- What it does: ends a servo's travel. It rides on the output wheel and strikes a moulded plastic stop at each end.
- Datum: the wheel's upper face and the output axis; mm.
- It stands 4.5 from the axis in a steel wheel 3 thick, which will be drilled to suit; the hole must stay blind, as a bearing sits underneath.
- The stops reach down to 0.4 above the wheel and bear only beyond 4.9 from the axis, on faces hollowed to fit the round pin. Their plastic is the weak side.
- A bearing housing passes 2.8 above the wheel.
- The pin goes in from above, past a shaft collar whose flat is 3.05 from the axis.
- Load: 0.67 N m of stall torque, either way, so 149 N at the pin.
- 20,000 a year, in grease.

The plastic stop wants a broad pin and the wheel wants a small hole, so the pin has a head. The collar allows a head of 2.9 mm; I take 2.8 mm, 2.1 mm high. It touches the stop over 1.7 mm of height and 1 mm of width, which gives 149 / (1 x 1.7) = 88 MPa. That is high for a moulded plastic and has to be tested.

The shank is 1.5 mm in diameter and 2.3 mm long, so it fits a blind hole in the 3 mm wheel. The push acts about 1.25 mm above the wheel, and alone it bends the shank at 149 x 1.25 / 0.331 = 560 MPa. The off-centre contact adds a side thrust: its middle lies 0.9 mm outside the pin's axis, on a radius of 1.4 mm, so the whole force is about 149 x 1.4 / √(1.4² - 0.9²) = 195 N, and the shank bends at 195 x 1.25 / 0.331 = 740 MPa. So I want steel hardened to the strength of a 10.9 screw, which yields at about 900 MPa.

A headed pin from wire is natural cold-heading work in 23MnB4, hardened afterwards. The head would take 7.3 mm of 1.5 mm wire, which is 4.9 diameters and more than two blows usually gather, so the pin starts from 1.8 mm wire and its shank is extruded down. A knurl raises the shank to 1.53 mm, so it presses in and stays. Its tip has a 0.2 mm chamfer to start it straight.

The model, in FreeCAD:

```python
"""Stop pin. Its origin lies under the head; the shank is knurled."""

import FreeCAD as App
import Part
from FreeCAD import Vector

STOP_SHANK = (1.5, 2.3)
STOP_HEAD = (2.8, 2.1)
KNURL_GRIP = 0.03

shank = Part.makeCylinder((STOP_SHANK[0] + KNURL_GRIP) / 2, STOP_SHANK[1], Vector(0, 0, -STOP_SHANK[1]))
head = Part.makeCylinder(STOP_HEAD[0] / 2, STOP_HEAD[1])
pin = shank.fuse(head).removeSplitter()
tip = [e for e in pin.Edges if abs(e.CenterOfMass.z + STOP_SHANK[1]) < 1e-4]
pin = pin.makeChamfer(0.2, tip)

result = pin
Part.show(result)
```
